- Stiffens one side of a telescopic boom section at its mouth. One on each side, 40 a year.
- Datum: the mouth's edge, at mid-height; x forward, z up.
- Section: box 240 wide, 320 high, wall 8. Straps 12 thick lie on its top and bottom for 191 behind the mouth.
- Cross pin: 59.8 across, at x = -43, z = -219, a hanging point for up to 123 kN on the pair.
- Two M20 screws at x = -130, z = 78 and -78 press guide pucks inward through the wall.
- On one side a cylinder pushes on a bracket with up to 332 kN, 95 outside the collar's face. Bracket and gussets reach 185 behind the mouth.
- Closed, the outer section's mouth is 275 behind. The next section's collar is 35 ahead, or 90 at the pin's height.

An 8 mm wall can't take a cylinder's push that stands off to one side: 332 × 0.095 = 32 kN m. So the wall is doubled with 20 mm S355 plate over 190, just longer than the bracket and its gussets. Above and below, it reaches 172 from the middle, flush with the straps. Together with them, the two collars frame the mouth.

The same plate runs down into a lug of radius 80 for the cross pin. With 61 kN a side, bearing is 61,300 / (60 × 20) = 51 MPa. The lug's nose stands 37 ahead of the mouth, but only low down, where there is room for 90.

Twenty millimetres also gives the M20 adjusters a full diameter of thread. The outline is cut flat, and the pin's bore is reamed after welding, in line with its partner.

CAD program (build123d, mm):

```python
"""First collar, drawn lying flat: y here is the brief's z, and the thickness runs from z = 0 to 20."""

import math
from functools import cache
from build123d import *

hook_pin = 60
sections = [dict(w=280, h=380, t=10, r=20, mid=532, mouth=2385, long=2885), dict(w=240, h=320, t=8, r=16, mid=524, mouth=2660, long=3000),
            dict(w=204, h=280, t=8, r=16, mid=524, mouth=2860, long=3180), dict(w=168, h=240, t=8, r=16, mid=524, mouth=2860, long=1700)]
pucks = [[(-90, 90), (-90, -107)], [(-130, 78), (-130, -78)], [(-125, 78), (-125, -78)]]
lock = (-50, -65)
lock_d = 24
collars = (135, 190, 165)
collar_t = 20
strap_t = 12
lugs = [(-26, -264, 95), (-43, -219, 80), (-26, -247, 82), (155, -208, 65)]  # from each mouth and middle; radius
switch_at = (-33, -7)
switch_screws = (-18, 12)
anchor_at = (-145, -7)


def turn2(point, degrees):
    c, s = math.cos(math.radians(degrees)), math.sin(math.radians(degrees))
    return point[0] * c - point[1] * s, point[0] * s + point[1] * c


def plus(a, b, times=1):
    return tuple(p + times * q for p, q in zip(a, b))


def bearing(a, b):
    return math.degrees(math.atan2(b[1] - a[1], b[0] - a[0]))


HIGH = (Align.CENTER, Align.CENTER, Align.MAX)


def belt(*discs):
    """The face inside a belt that runs anticlockwise round discs (x, y, radius) and sharp corners (x, y)."""
    discs, runs, edges = [(*d, 0)[:3] for d in discs], [], []
    for a, b in zip(discs, discs[1:] + discs[:1]):
        way = bearing(a, b) + math.degrees(math.asin((a[2] - b[2]) / math.dist(a[:2], b[:2])))
        runs.append([plus(d[:2], turn2((0, -d[2]), way)) for d in (a, b)] + [way])
    for disc, before, after in zip(discs, runs[-1:] + runs, runs):
        if disc[2]:
            edges.append(Edge.make_tangent_arc(before[1], turn2((1, 0), before[2]), after[0]))
        edges.append(Edge.make_line(after[0], after[1]))
    return Face(Wire(edges))


def holes(diameter, places, depth=None):
    with Locations(*places):
        Hole(diameter / 2) if depth is None else Cylinder(diameter / 2, depth, align=HIGH, mode=Mode.SUBTRACT)


def collar_plate(k):
    top = sections[k]["h"] / 2 + strap_t
    with BuildPart() as plate:
        extrude(belt(lugs[k], (0, -100), (0, top), (-collars[k], top), (-collars[k], -top), (lugs[k][0] - lugs[k][2] - 3, -top - 10)), collar_t)
        holes(hook_pin, [lugs[k][:2]])
        holes(20, pucks[k])
        if k == 2:
            holes(lock_d + 0.5, [lock])
            holes(6, [plus(switch_at, (u, 0)) for u in switch_screws])
            holes(8, [anchor_at])
    return plate.part


@cache
def make_first_collar():
    return collar_plate(1)


result = make_first_collar()
```
